A toy launcher's drum has to stay put after each 30 degree step, with one chamber straight below its axis, and this piece holds it there until the feed pushes it on. With x and z from the drum's axis and y rearward in the launcher, twelve chambers lie at radius 26, each a tube about 14.2 mm across at y = 14.5; index fins reach radius 39 between y = 4.6 and 7. The deck's top is at z = -38.4, is 1.6 mm thick, is open for the feed ahead of y = 14 and has two 2.5 mm holes at x = -10, y = 35 and 40. Behind that opening a slot 4 mm wide at x = 0 lets the feed's tongue through; the tongue is 3.2 mm wide, comes forward to y = 19, and enters the lowest chamber by a slot in its underside that starts at y = 17. Expect thousands of steps in a toy's life; 100,000 pieces are needed a year.

The outside of the drum is already a row of round humps, so a spring that rests on two neighbours finds every step without extra notches. I use a leaf 1.2 mm thick with a flat end about 15 mm wide, tilted by 15 degrees to face the valley beside the lowest chamber. It is moulded in acetal, which springs and slides well.

At rest the leaf is pressed down about 0.25 mm by both chambers. When one passes over it, this grows to 1.1 mm. With a free length of 19 mm the strain is 3 × 1.2 × 1.1 / (2 × 19²), about 0.55 %, which acetal can repeat. The small preload will creep with time, but the hump remains.

The leaf narrows to 8 mm toward its root, behind the deck's opening and clear of the fins and of the feed's tongue. Two pegs pass through the deck and are melted over below, so it can't turn.

CAD program (CadQuery, mm):

```python
"""Drum detent. A slanted leaf whose wide end springs against two neighbouring chambers. The drum's axis lies at z = 210 here."""

import math
import cadquery as cq

WALL, FINE = 1.6, 0.6  # wall; draft on ribs and in bores
TRAY_TOP = 170
GUN_DECK = TRAY_TOP + WALL
DRUM_Z = 210
CHAMBER_R = 26
CHAMBERS = 12
DETENT_X, DETENT_PEGS = -10, (35, 40)


def slope(angle):
    return math.tan(math.radians(angle))


DART_Z = DRUM_Z - CHAMBER_R

tip, end, thick = -CHAMBER_R * math.cos(math.pi / CHAMBERS) - 6.85, DETENT_PEGS[1] + 2, 1.2
side = [(13, tip), (16, tip), (30, tip - 3.5), (end, tip - 3.5), (end, tip - 3.5 - thick), (29.9, tip - 3.5 - thick), (15.9, tip - thick),
    (13, tip - thick)]
outline = [(-16, 12), (-0.6, 12), (-0.6, 16), (DETENT_X + 4, 22), (DETENT_X + 4, 45), (DETENT_X - 4, 45), (DETENT_X - 4, 22), (-16, 16)]

leaf = (
    cq.Workplane("YZ")
    .polyline(side).close()
    .extrude(12, both=True)
    .rotate((0, 0, 0), (0, 1, 0), 180 / CHAMBERS)
    .translate((0, 0, DRUM_Z))
)
trim = cq.Workplane("XY", origin=(0, 0, GUN_DECK)).polyline(outline).close().extrude(DART_Z - GUN_DECK)
detent = leaf.intersect(trim)

# A peg on a stud that passes through another piece: moulded straight, then melted down to a head.
peg_d, peg_h = 3.4, 3.7
stud_d, neck, head = 2.4, WALL + 0.02, 0.7
head_d = 1.5 * stud_d
peg = (
    cq.Workplane("XZ")
    .polyline([
        (0, GUN_DECK + peg_h),
        (peg_d / 2, GUN_DECK + peg_h),
        (peg_d / 2 - peg_h * slope(FINE), GUN_DECK),
        (stud_d / 2, GUN_DECK),
        (stud_d / 2, GUN_DECK - neck),
        (head_d / 2, GUN_DECK - neck),
        (head_d / 2, GUN_DECK - neck - head),
        (0, GUN_DECK - neck - head),
    ])
    .close()
    .revolve(360, (0, 0, 0), (0, 1, 0))
)
for y in DETENT_PEGS:
    detent = detent.union(peg.translate((DETENT_X, y, 0)))

result = detent
```
